Roll-over protection for a single-seat test vehicle: on each side, one member runs up in front of the driver and back over the head. Four a year. Take the middle of its foot as the datum.

- The foot stands on a flat plate of 84 x 40 mm.
- 1,010 mm behind the foot stands a vertical round post of 40 mm diameter. The member joins it with its axis 579 mm above the foot.
- At the front corner, the axis of the upright part and that of the roof part meet 537 mm above the foot.
- A 32 mm round cross bar butts against its inner side, 115 mm behind the foot's axis, and needs a straight stretch there.
- Upside down, the vehicle may rest on the middle of the roof part with 2 kN.

One bent tube makes both pillar and roof rail, so there is no weld at the front corner.

Resting on its middle, the roof part carries 2,000 x 1,010 / 4 = 505 N m. A 38 x 2 mm tube has a modulus of 1,935 mm³ and sees 261 MPa, below the 355 MPa yield of S355. An impact would be more, and needs a test.

The single bend is 87.6°, since the roof rises slightly to the rear. Its radius of 76 mm, two tube diameters, ends 73 mm from the corner and leaves 26 mm of straight tube before the cross bar.

The foot is cut square for its plate. The rear end is notched to 40 mm diameter, so that it wraps the post and gives the weld a close joint.

CAD program (build123d, mm):

```python
"""Cage rail."""

from build123d import *

PLATE = 4.76
REAR_Y = 360
DASH_Y = 1370
DASH_Z = 940
POST_D = 40
CAGE_D = 38
CAGE_WALL = 2
CAGE_BEND = 76
ROOF_Z = (1524, 1482)


def rod(d, start, end, at=(0, 0)):
    return Solid.make_cylinder(d / 2, abs(end - start), Plane((*at, min(start, end))))


RAIL_FOOT, RAIL_SHORT = DASH_Z + PLATE, 9  # the notched end stops short of the post's axis
RAIL_CORNERS = [(0, 0, 0), (0, 0, ROOF_Z[1] - RAIL_FOOT), (0, REAR_Y - DASH_Y, ROOF_Z[0] - RAIL_FOOT)]

with BuildPart() as rail:
    foot, knee, end = map(Vector, RAIL_CORNERS)
    with BuildLine() as path:
        FilletPolyline(foot, knee, end + (knee - end).normalized() * RAIL_SHORT, radius=CAGE_BEND)
    with BuildSketch():
        Circle(CAGE_D / 2)
        Circle(CAGE_D / 2 - CAGE_WALL, mode=Mode.SUBTRACT)
    sweep(path=path.line)
    add(rod(POST_D, 0, 2 * RAIL_CORNERS[2][2], RAIL_CORNERS[2][:2]), mode=Mode.SUBTRACT)

result = rail.part
```
